- Magnet of a motor's spring-applied brake; it also seats the rear shaft bearing.
- Datum: pole face, z = 0; z runs away from the armature (bore 37.5, outside 73).
- Coil: 59.2 x 45.2 x 14.7. Its socket, with a tail 6.5 x 2.9 (corner radius 1) and 3.5 mm long, sits behind it at radius 26.1, 64°.
- Bearing: outside 32, z 9.5 to 18.5, floating; enters from z = 0; 117 N radial.
- Rear housing: face at z 18.5, bore 36 to z 20.5; M3 screws at radius 33.2, at 90°, 210° and 330°. The same three places take M3 screws from the front.
- Springs: twelve, 4.7 across, 15.1 long as fitted, 372 N in all, at radius 33.2, 9° either side of every 60°.
- Ducts: 4.8 x 11.4 at radius 34, at 30° and 150°.
- Room: 73.8 mm across. Up to 150 °C.
- 8,000 a year.

The body must carry flux, so it is soft steel, S235. That suits the bearing too, for a steel seat keeps its sliding fit when hot. It is turned from tube, with pilot and bearing seat in one chucking; pockets, notches and threads are milled.

The coil groove is 15 mm deep and leaves a 3.5 mm back, just as thick as the socket's tail is long. At the groove's inner edge that back offers 2π x 22.5 x 3.5 = 495 mm² to the flux, no less than the 486 mm² of inner pole that faces the armature.

A funnel opens the bore from 32 to 34.4 mm over 6 mm, so the bearing finds its seat unseen. The 36 mm pilot centres the body in the rear housing.

Outside the coil, room is short. Spring pockets leave 1.0 mm to the groove and 0.8 mm to the rim. The duct notches leave 1.3 mm to the groove and clear each duct by 0.6 mm.

CAD program (CadQuery, mm):

```python
"""Brake body. Magnet, and steel seat of the rear bearing."""

import math
import cadquery as cq

SLIP = 0.04
PITCH = {2: 0.4, 3: 0.5, 4: 0.7, 5: 0.8, 6: 1}
DRILL_POINT = 140
DUCT_R = 34
DUCT_W = 11.4
DUCT_T = 4.8
PHASE_ANGLE, SWITCH_ANGLE = 30, 150  # where the two ducts pass
SOCKET_TAIL = 3.5
REAR_BEARING = (15, 32, 9)
BRAKE_D, BRAKE_L, BRAKE_CIRCLE, BRAKE_THREAD = 73, 18.5, 66.4, 7
BRAKE_PILOT, BRAKE_PILOT_L, FUNNEL_D, FUNNEL_L = 36, 1.8, 34.4, 6  # the funnel leads the rear bearing into its seat
POLE_IN, POLE_OUT, COIL_DEPTH, LEAD_HOLE, LEAD_ANGLE = 45, 59.4, BRAKE_L - SOCKET_TAIL, 7, 64
DUCT_PLAY, DUCT_NOTCH_R = 0.6, 2  # gap round each duct, and corner radius of its notch
SPRING_HOLE = 5
SPRING_SPREAD = 9
SPRING_ANGLES, SPACER_ANGLES = [a + side * SPRING_SPREAD for a in range(0, 360, 60) for side in (-1, 1)], range(90, 360, 120)
COIL_R = (POLE_IN + POLE_OUT) / 4


def polar(radius, angle):
    return radius * math.cos(math.radians(angle)), radius * math.sin(math.radians(angle))


def lean(length, angle):
    return length * math.tan(math.radians(angle))


def turned(points):
    """A solid of revolution about Z, from (radius, z)."""
    return cq.Workplane("XZ").polyline(points).close().revolve(360, (0, 0), (0, 1))


def drill_depth(d, thread):
    return thread + 2 * PITCH[d]


def tapped(d, thread):
    """A blind tapped hole along -z, with the drill's point."""
    drill_r, depth = (d - PITCH[d]) / 2, drill_depth(d, thread)
    return turned([
        (0, 0),
        (d / 2, 0),
        (d / 2, -thread),
        (drill_r, -thread),
        (drill_r, -depth),
        (0, -depth - lean(drill_r, 90 - DRILL_POINT / 2)),
    ])


REAR_SEAT_R = (REAR_BEARING[1] + SLIP / 2) / 2
BRAKE_END = BRAKE_L + BRAKE_PILOT_L
BRAKE_BACK = [(BRAKE_PILOT / 2 - 0.3, BRAKE_END), ((BRAKE_PILOT - SLIP / 2) / 2, BRAKE_END - 0.3), ((BRAKE_PILOT - SLIP / 2) / 2, BRAKE_L), (BRAKE_D / 2 - 0.3, BRAKE_L), (BRAKE_D / 2, BRAKE_L - 0.3)]
BRAKE_FUNNEL = [(FUNNEL_D / 2, 0), (REAR_SEAT_R, FUNNEL_L)]
DUCT_NOTCH_FLOOR, DUCT_NOTCH_HALF, DUCT_ANGLES = DUCT_R - DUCT_T / 2 - DUCT_PLAY, DUCT_W / 2 + DUCT_PLAY, (PHASE_ANGLE, SWITCH_ANGLE)


def duct_notch(angle):
    return (
        cq.Workplane("XY", origin=(DUCT_NOTCH_FLOOR, 0, 0))
        .box(BRAKE_D / 2 + 1 - DUCT_NOTCH_FLOOR, 2 * DUCT_NOTCH_HALF, BRAKE_L, centered=(False, True, False))
        .edges("|Z and <X")
        .fillet(DUCT_NOTCH_R)
        .rotate((0, 0, 0), (0, 0, 1), angle)
    )


r = BRAKE_D / 2
part = turned([*BRAKE_FUNNEL, (REAR_SEAT_R, BRAKE_END), *BRAKE_BACK, (r, 0.3), (r - 0.3, 0)])
part = part.cut(cq.Workplane("XY").circle(POLE_OUT / 2).circle(POLE_IN / 2).extrude(COIL_DEPTH))
for angle in DUCT_ANGLES:
    part = part.cut(duct_notch(angle))
part = part.cut(
    cq.Workplane("XY")
    .pushPoints([polar(BRAKE_CIRCLE / 2, a) for a in SPRING_ANGLES])
    .circle(SPRING_HOLE / 2)
    .extrude(COIL_DEPTH)
)
back_hole = tapped(3, BRAKE_THREAD)
front_hole = back_hole.rotate((0, 0, 0), (1, 0, 0), 180)
for a in SPACER_ANGLES:
    x, y = polar(BRAKE_CIRCLE / 2, a)
    part = part.cut(front_hole.translate((x, y, 0))).cut(back_hole.translate((x, y, BRAKE_L)))
part = part.cut(cq.Workplane("XY").moveTo(*polar(COIL_R, LEAD_ANGLE)).circle(LEAD_HOLE / 2).extrude(BRAKE_END))

result = part
```
